Design the piece that ties three thin plates together at each rear corner of a robot's chest. There are four such corners, top and bottom, left and right, so four pieces a year.

Two upright walls meet at an inside angle of 131°; take the line where their inner faces meet as datum. The side wall is 1.52 mm thick, the rear wall 1.21 mm. Each has a 2.7 mm hole 6.5 mm from that line, 3.175 mm from the inner face of the horizontal plate. That plate, 1.52 mm thick, has its own 2.7 mm hole 11.5 mm along the side wall and 4 mm in from it. M2.5 x 6 screws are used throughout the chest.

When the robot pushes itself up on one arm, a screw in the side wall is pulled with about 30 N. The left corners mirror the right ones, and I'd like a single part number.

One part number means that the block must work either way up. I therefore put both wall screws at half its thickness and run the third thread right through. Turned over, the same block fits the mirrored corner.

It is cut by laser from 6.35 mm 6061-T6 plate, whose half thickness is the 3.175 mm asked for. The plan is a chevron with faces at 131°: 15 mm along the side wall, to take in the hole at 11.5 mm, and 10.5 mm along the rear wall. Both legs are 8 mm deep.

The wall threads are M2.5, blind and 5.5 mm long. A 6 mm screw enters by 4.5 mm through the side wall and 4.8 mm through the rear one, so it can't bottom. The drill point ends 7 mm deep, inside the 8 mm leg. A pull of 30 N is small for such a thread; the screws' length sets the depth, not the load.

The model, in CadQuery:

```python
"""Rear block."""

import math
import cadquery as cq

BLOCK = 6.35
PITCH = {2: 0.4, 2.5: 0.45, 3: 0.5}
CORNER = 1
SPLAY = 37
WING = 12
REAR_SCREW = 6.5
LID_SCREW = (11.5, 4)
BLOCK_LEG = (15, 10.5)
BLOCK_DEPTH = 8
BLOCK_THREAD = 5.5


def sin(degrees):
    return math.sin(math.radians(degrees))


def cos(degrees):
    return math.cos(math.radians(degrees))


X, Y, Z = cq.Vector(1, 0, 0), cq.Vector(0, 1, 0), cq.Vector(0, 0, 1)


def drilled_depth(d, thread):
    return thread + 2 * PITCH[d]


def blind_thread(d, thread):
    """What the tap and its drill take away, from z = 0 down."""
    core, depth = (d - PITCH[d]) / 2, drilled_depth(d, thread)
    return (
        cq.Workplane("XZ")
        .polyline([(0, 0), (0, -depth - core / math.tan(math.radians(59))), (core, -depth), (core, -thread), (d / 2, -thread), (d / 2, 0)])
        .close()
        .revolve(360, (0, 0), (0, 1))
    )


def tapped_hole(point, outward, d, thread):
    place = cq.Plane(origin=point, xDir=Z, normal=outward).location
    return cq.Workplane(obj=blind_thread(d, thread).val().moved(place))


def corner_block(angle, screw):
    """Joins two walls that meet at the angle, and the top or the floor"""
    along, inward = cq.Vector(cos(angle), sin(angle), 0), cq.Vector(sin(angle), -cos(angle), 0)
    end = along * BLOCK_LEG[1]
    inner_end = end + inward * BLOCK_DEPTH
    middle = Z * (BLOCK / 2)
    return (
        cq.Workplane("XY")
        .polyline([(0, 0), (BLOCK_LEG[0], 0), (BLOCK_LEG[0], BLOCK_DEPTH), (BLOCK_DEPTH * cos(angle / 2) / sin(angle / 2), BLOCK_DEPTH), (inner_end.x, inner_end.y), (end.x, end.y)])
        .close()
        .extrude(BLOCK)
        .edges("|Z")
        .fillet(CORNER)
        .faces(">Z")
        .workplane(origin=(0, 0, BLOCK))
        .pushPoints([LID_SCREW])
        .hole(2.5)
        .cut(tapped_hole(X * screw + middle, Y * -1, 2.5, BLOCK_THREAD))
        .cut(tapped_hole(along * screw + middle, inward * -1, 2.5, BLOCK_THREAD))
    )


result = corner_block(180 - SPLAY - WING, REAR_SCREW)
```
